A drone's folding arm turns by hand about a vertical post and must stay put when open and when folded. Please design the piece that slides on the post and is pressed down into the arm's root.

Heights are from the floor of the root's cup, on the hinge axis.

- Cup: 9.5 mm across, PC-ABS. Its floor can be shaped to suit your piece.
- Post: 4.7 to 4.8 mm across, fixed, with two opposite keys 2 mm wide and 6.8 mm over both, from the floor up.
- Spring: 7.0 mm inside, 8.8 mm outside. Its upper seat is at 6.6 mm, and it gives 29 N at a length of 5.15 mm.
- Travel between the arm's stops: 132.5° on front arms, 116° on rear ones. One piece serves both, and at each end it must still push the arm against its stop.

There is no lubricant on this piece. The spring's force passes through the root to a greased ring beneath it, 11 mm in mean diameter. Unfolding should take about 100 mN m. Yearly need: 240,000.

The piece rubs dry under 29 N, so it is acetal, and its shape and number suit a mould. Two opposite ridges, 0.5 mm high, drop into notches in the cup.

Each flank takes 15°, so the push is 29 x 0.5 / 0.262 rad = 55 mN m before friction. At the mean radius of 3.5 mm the flank slopes 28°, shallow enough to climb by hand. Friction is 0.2 (11°) on the dry flank and keys and 0.1 on the greased ring. The keys bear 3 mm from the axis and add 7 N to the spring's 29 N as the cam climbs, so unfolding takes about 36 x 3.5 x tan 39° + 36 x 5.5 x 0.1 = 122 mN m. That is a fifth over the 100 asked. To meet it, the spring must give 24 N at 5.15 mm instead of 29 N, as all these torques shrink with its force. The ridges widen with the radius, so that they bear along their whole length.

If the notches lie 4.5° past each stop, the cam rests on a flank, 0.15 mm up, and keeps pushing. Here the keys' friction takes 2 N off the spring's force, and 27 x 3.5 x tan 17° - 27 x 5.5 x 0.1 = 14 mN m is left to press the arm against its stop, or 12 with the spring of 24 N, so the ring must stay greased. On a front arm the two pairs of notches then come within 38.5° of each other. The ridge, 36° wide at its foot, just keeps them apart.

The disc is 1.3 mm thick, which with that 0.15 mm leaves the spring its 5.15 mm. A 6.8 mm hub stands inside the spring, slotted through for the keys. A 0.4 mm flat on the rim keeps the gate's stub off the cup.

The model, in CadQuery:

```python
"""Detent cam. z = 0 is the disc's underside, which rests 0.15 mm above the floor of the cup; the ridges point down."""

import math
import cadquery as cq

POST = 4.6
POST_KEY = (2, 6.8)
POST_PLAY = 0.2
CAM_DIAMETER, CAM_THICK, CAM_HUB, CAM_LIFT = 9.2, 1.3, (6.8, 5.2), 0.5  # the hub's diameter and height
GATE_FLAT = 0.4  # on the cam's rim, so that the gate's vestige stands clear of the cup
CAM_CREST, CAM_FLANK = 3, 15  # degrees round the post: half the ridge's crest, and a flank, whose slope is 28 degrees at the mean radius and steeper toward the bore


def whole(half):
    """A symmetric outline from its +x half, front to rear."""
    return [*half, *((-p[0], *p[1:]) for p in reversed(half))]


def peg(z0, z1, d, lean):
    """A boss or a core pin that is d across at z0 and widens toward z1; with a negative lean it narrows."""
    height = z1 - z0
    return cq.Workplane(obj=cq.Solid.makeCone(d / 2, d / 2 + lean * height, height, cq.Vector(0, 0, z0)))


def cam_ridge():
    """One of the detent's two ridges, pointing down from z = 0. It widens with the radius, so that its flanks bear along their length."""
    def section(radius):
        crest, foot = (radius * math.tan(math.radians(a)) for a in (CAM_CREST, CAM_CREST + CAM_FLANK))
        return whole([(crest, -CAM_LIFT), (foot, 0), (foot, 0.2)])
    return (
        cq.Workplane("YZ", origin=(1.8, 0, 0))
        .polyline(section(1.8)).close()
        .workplane(offset=5.2 - 1.8)
        .polyline(section(5.2)).close()
        .loft(ruled=True)
    )


hub, height = CAM_HUB
cam = (
    cq.Workplane("XY")
    .circle(CAM_DIAMETER / 2)
    .extrude(CAM_THICK)
    .cut(cq.Workplane("XY").center(0, CAM_DIAMETER / 2).rect(CAM_DIAMETER, 2 * GATE_FLAT).extrude(CAM_THICK))
)

rim = cq.Workplane("XY", origin=(0, 0, -1)).circle((CAM_DIAMETER - 0.2) / 2).extrude(2)
ridge = cam_ridge().intersect(rim)
cam = cam.union(ridge).union(ridge.rotate((0, 0, 0), (0, 0, 1), 180))

# The hub stands in the spring, and its slots take the post's keys
cam = cam.union(peg(CAM_THICK, height, hub, -0.009))
key_width, key_length = POST_KEY[0] - 0.03, POST_KEY[1] + 0.1
spread = 2 * 0.009 * (height + 1)
keys = (
    cq.Workplane("XY", origin=(0, 0, -1))
    .rect(key_width, key_length)
    .workplane(offset=height + 1)
    .rect(key_width + spread, key_length + spread)
    .loft(ruled=True)
)
cam = cam.cut(peg(-1, height, POST + POST_PLAY + 0.1, 0.009)).cut(keys)

result = cam
```
